Inside the rear of a laser cutter's bed, a water flow switch, a gas regulator and two gas valves, together 1.03 kg, need an upright mount on top of a welded steel frame tube; 120 are needed a year. Each device has a foot 60 mm wide and 24 mm high with two M4 screws 48 mm apart, level with its centre, and vertical ports 38 mm above and below that centre; its hoses turn as low as 96 mm below the centre. The tube's top is flat over 64 mm, 440 mm of its length is free between a duct support and a run of cables, and the devices are screwed on with access from one side only.

Four devices side by side keep every port free above and below. At 80 mm spacing their 60 mm feet stand 20 mm apart, and a 340 mm wide plate holds them within the 440 mm available. Their centres sit 130 mm above the tube, so the lowest hose bend keeps 34 mm of air under it.

With only 1 kg to carry, 2 mm DC01 sheet is enough. Both upright edges are folded back 20 mm to stiffen it. The folds stop 4.5 mm short of the foot, so a single straight edge rests on the tube for welding.

An M4 thread would get fewer than three turns in 2 mm of steel, and nobody can hold a nut behind the plate. Eight 5.4 mm holes therefore take clinch nuts, pressed in before welding. The plate is laser-cut, folded and powder-coated with the bed.

The part in build123d (millimetres):

```python
"""Valve plate, drawn lying down: y runs up from the tube's top, VALVE_Z included, and the devices sit on the face at z = 0."""

import math
from itertools import pairwise
from build123d import *

SKIN = 2
BEND_RADIUS = 2
CLINCH_HOLE = 5.4
HEM = 20
VALVE_PLATE = (340, 200)
VALVES = (("Flow switch", -120), ("Gas regulator", -40), ("Gas valve", 40), ("Gas valve", 120))
VALVE_Z, VALVE_SCREWS = 130, (-24, 24)
ADD, CUT = Mode.ADD, Mode.SUBTRACT
UP = (0, 0, 1)
DOWN = (0, 0, -1)
ACROSS = {"x": Plane.YZ, "y": Plane.XZ, "z": Plane.XY}


def about(size, middle=0):
    return middle - size / 2, middle + size / 2


def outline(*corners):
    """A polygon; a third number rounds that corner."""
    points = [c[:2] for c in corners]
    area = sum(a[0] * b[1] - a[1] * b[0] for a, b in pairwise(points + points[:1]))
    with BuildSketch() as sketch:
        Polygon(*(points if area > 0 else points[::-1]), align=None)
        for corner in corners:
            if len(corner) == 3:
                fillet(sketch.vertices().sort_by_distance((*corner[:2], 0))[0], corner[2])
    return sketch.sketch


def rectangles(centres, wide, high, radius=0):
    with BuildSketch() as sketch:
        with Locations(*centres):
            RectangleRounded(wide, high, radius) if radius else Rectangle(wide, high)
    return sketch.sketch


def window(across, up, radius=0):
    return rectangles([(sum(across) / 2, sum(up) / 2)], abs(across[1] - across[0]), abs(up[1] - up[0]), radius)


def circles(centres, d):
    with BuildSketch() as sketch:
        with Locations(*centres):
            Circle(d / 2)
    return sketch.sketch


def air_bend(t):
    """The outside radius that the brake gives a sheet."""
    return t + max(t, BEND_RADIUS)


def faces_of_sheet(path, t):
    """Both faces of a folded sheet that lies to the left of a path. A third number gives a bend a wider outside radius."""
    points = [Vector(*p[:2]) for p in path]
    ways = [(b - a).normalized() for a, b in pairwise(points)]
    right, left = [], []
    for k, point in enumerate(points):
        before, after = ways[max(k - 1, 0)], ways[min(k, len(ways) - 1)]
        other = point + Vector(-before.Y - after.Y, before.X + after.X) * (t / (1 + before.dot(after)))
        outside, turn = path[k][2] if len(path[k]) == 3 else air_bend(t), before.cross(after).Z
        radii = ((), ()) if abs(turn) < 1e-9 else ((outside,), (outside - t,))[::1 if turn > 0 else -1]
        right.append((point.X, point.Y, *radii[0]))
        left.append((other.X, other.Y, *radii[1]))
    return right, left


def folded(path, t):
    right, left = faces_of_sheet(path, t)
    return outline(*right, *left[::-1])


def prism(axis, sketch, span, mode=ADD):
    """Extrudes a sketch, drawn on the other two axes, over a span of this one."""
    low, high = sorted(span)
    plane = ACROSS[axis].offset(-high if axis == "y" else low)
    extrude(plane * sketch, amount=high - low, dir=plane.z_dir, mode=mode)


def holes(axis, centres, d, span):
    prism(axis, circles(centres, d), span, CUT)


def flange(start, end, up, height, t, trim=(0, 0), angle=90):
    """Folds an edge of a sheet toward up. The edge runs on the outer face, with the sheet on its left as seen from up."""
    start, way = Vector(start), Vector(end) - Vector(start)
    plane = Plane(start, x_dir=Vector(up).cross(way), z_dir=way)
    setback, tip = air_bend(t) * math.tan(math.radians(angle / 2)), Vector(-height, 0).rotate(Axis.Z, -angle)
    extrude(plane * window((0, setback), (0, t)), amount=way.length, mode=CUT)
    extrude(plane.offset(trim[0]) * folded([(tip.X, tip.Y), (0, 0), (setback + 0.2, 0)], t), amount=way.length - sum(trim))


def pan(corners, face, depth, t, plain=()):
    """A sheet with its outer face at z = face and its edges folded by depth, all but the plain ones. Corners run anticlockwise."""
    prism("z", outline(*corners), (face, face + math.copysign(t, depth)))
    for k, edge in enumerate(pairwise([*corners, corners[0]])):
        if k not in plain:
            start, end = [(*c[:2], face) for c in edge][::1 if depth > 0 else -1]
            flange(start, end, UP if depth > 0 else DOWN, abs(depth), t, (air_bend(t) + 0.5,) * 2)


def corners_of(across, up):
    return [(across[0], up[0]), (across[1], up[0]), (across[1], up[1]), (across[0], up[1])]


VALVE_FEET = [(x + dx, VALVE_Z) for _, x in VALVES for dx in VALVE_SCREWS]

with BuildPart() as part:
    pan(corners_of(about(VALVE_PLATE[0]), (0, VALVE_PLATE[1])), 0, -HEM, SKIN, plain=(0, 2))
    holes("z", VALVE_FEET, CLINCH_HOLE, (0, -SKIN))

result = part.part
```
